This wall closes one side of the robot's welded hull and carries one track's running gear. We need 100 a year; one pattern serves both sides. Points are (y,z) in mm, forward from the robot's middle and up from the ground.

- Belly, 4 mm mild steel, outer line: (-665,425) (-753,342) (-753,155) (-695,100) (470,100) (505,200) (630,215) (660,425); bends 9 mm outside.
- M16 studs: (-448.2+158k,228.8), k=0-5; (465.1,231.1); (-510.6,219.3); (-353.3+158k,227.0), k=0-4; (382.6,210.4).
- M10 studs: (-544.5+158k,263.6), k=0-5; (349.8,304.7); (-472.1,274.3); (-100.5,291.6); (241.1,307.5); (462,128).
- Drive housing: 88 mm pilot at (-650,224); six M8 bolts on a 112 mm circle, first straight ahead.
- M12 shoulder screws: (590,226) (590,318) (518,318).
- M8 screws: (427,257) (427,291).

The sprocket pulls with up to 4 kN, 110 mm outside the wall. Expect rain and mud.

The wall has to close the belly and place 25 studs and a drive housing truly to each other. One laser-cut sheet does both: the holes for studs and housing come from the same cut, and no jig is needed to place the studs.

S235 welds readily to the mild steel belly. The outline follows the belly's outer line, with 9 mm corners to match its outward bends, so one seam follows the edge from tail to nose.

The sheet is 8 mm thick. That gives the M12 shoulder screws 8 / 1.75 = 4.6 turns of thread, and a stiff seat for the housing, which brings in 4 kN × 110 mm = 440 N m. The three M12 threads are cut after welding, so that heat and spatter can't spoil them.

Stud holes are 16.5 and 10.5 mm, half a millimetre over their studs. The M8 holes are 9 mm. The housing's hole is 88.3 mm, close enough for the pilot to centre the drive.

CAD program (OpenSCAD, mm):

```openscad
// Hull side, drawn lying flat: x here is the brief's y (forward), y is its z (up), and the thickness runs along z.

$fn = 96;

SIDES = [1, -1];
M8_CLEAR = 9;

function polar(radius, angle, about = [0, 0]) = about + radius * [cos(angle), sin(angle)];

// Direction of a belt that runs anticlockwise from wheel a to wheel b, each [y, z, radius].
function tangent(a, b) =
    atan2(b[1] - a[1], b[0] - a[0]) - asin((b[2] - a[2]) / norm([b[0] - a[0], b[1] - a[1]]));

WALL = 8;
BELLY_T = 4;
BELLY_R = 5;
DECK_T = 3;
DECK_Z = 430;
GASKET_SET = 2;
RIM_Z = DECK_Z - DECK_T - GASKET_SET;
TAIL_Y = -753;
FLOOR_Z = 100;
CHIN = [470, FLOOR_Z];
HOLLOW = [505, 200];
KNUCKLE = [630, 215];
HULL_LINE = [[-665, RIM_Z], [TAIL_Y, 342], [TAIL_Y, 155], [-695, FLOOR_Z], CHIN, HOLLOW, KNUCKLE, [660, RIM_Z]];
CARCASS = 14;
TREAD = 14;
WHEEL_D = 130;
WHEEL_PITCH = 158;
WHEEL_Y = -584;
WHEEL_Z = CARCASS + TREAD + WHEEL_D / 2;
WHEELS = [for (k = [0:5]) [WHEEL_Y + k * WHEEL_PITCH, WHEEL_Z], [352, 118]];
SPROCKET = [-650, 224];
SPROCKET_R = 70;
IDLER = [598, 270];
IDLER_R = 82;
ROLLER_R = 28;
RAMP_ROLLER = [462, 128];
TOP_ANGLE = tangent([IDLER[0], IDLER[1], IDLER_R], [SPROCKET[0], SPROCKET[1], SPROCKET_R]);
TOP_RUN = polar(SPROCKET_R - ROLLER_R, TOP_ANGLE - 90, SPROCKET);
ROLLERS = [for (along = [180, 552, 894]) polar(-along, TOP_ANGLE, TOP_RUN), RAMP_ROLLER];
ARM_L = 192;
FRONT_ARM_L = 160;
ARM_W = 28;
ARM_DROP = 45;
// Each arm: length, buffer swing, buffer distance, absorber eye distance, absorber angle
ARMS = [
    [ARM_L, 9, 56, 134, 86],
    for (k = [1:5]) [ARM_L, 16, 56, 134, 86],
    [FRONT_ARM_L, 11, 80, 40, 130]
];
ABSORBER_L = 120;
BUFFER_D = 30;

function on_arm(pivot, along, across, swing = 0) =
    let (angle = 180 + ARM_DROP - swing)
    polar(across, angle + 90, polar(along, angle, pivot));

PIVOTS = [for (i = [0:6]) polar(ARMS[i][0], ARM_DROP, WHEELS[i])];
LOWER_EYES = [for (i = [0:6]) on_arm(PIVOTS[i], ARMS[i][3], -ARM_W / 2)];
UPPER_EYES = [for (i = [0:6]) polar(ABSORBER_L, ARMS[i][4], LOWER_EYES[i])];
BUFFERS = [for (i = [0:6]) on_arm(PIVOTS[i], ARMS[i][2], -(ARM_W + BUFFER_D) / 2, ARMS[i][1])];
GUIDES = [[590, 226], [590, 318], [518, 318]];
SCREW_Z = 274;
LUG_Y = 427;
LUG_SCREWS = [for (s = SIDES) SCREW_Z + s * 17];
HOUSING_PILOT = 88;
HOUSING_PCD = 112;

// Arc of radius r that rounds corner p between its neighbours a and b.
function rounded(a, p, b, r) =
    let (
        u = (a - p) / norm(a - p),
        v = (b - p) / norm(b - p),
        half = acos(u * v) / 2,
        centre = p + (u + v) / norm(u + v) * r / sin(half),
        from = p + u * r / tan(half) - centre,
        start = atan2(from[1], from[0]),
        turn = sign(u[1] * v[0] - u[0] * v[1]) * (180 - 2 * half),
        steps = ceil(abs(turn) * $fn / 360)
    )
    [for (i = [0:steps]) polar(r, start + turn * i / steps, centre)];

// The hull outline; the two corners at the rim stay sharp.
module contour(points, r) {
    last = len(points) - 1;
    polygon([
        points[0],
        for (i = [1:last - 1]) each rounded(points[i - 1], points[i], points[i + 1], r),
        points[last]
    ]);
}

module discs(spots, d) {
    for (p = spots) translate(p) circle(d = d);
}

linear_extrude(WALL)
    difference() {
        contour(HULL_LINE, BELLY_R + BELLY_T);
        discs(concat(PIVOTS, BUFFERS), 16.5);
        discs(concat(UPPER_EYES, ROLLERS), 10.5);
        discs(GUIDES, 12);
        discs([SPROCKET], HOUSING_PILOT + 0.3);
        discs([for (k = [0:5]) polar(HOUSING_PCD / 2, 60 * k, SPROCKET)], M8_CLEAR);
        discs([for (z = LUG_SCREWS) [LUG_Y, z]], M8_CLEAR);
    }
```
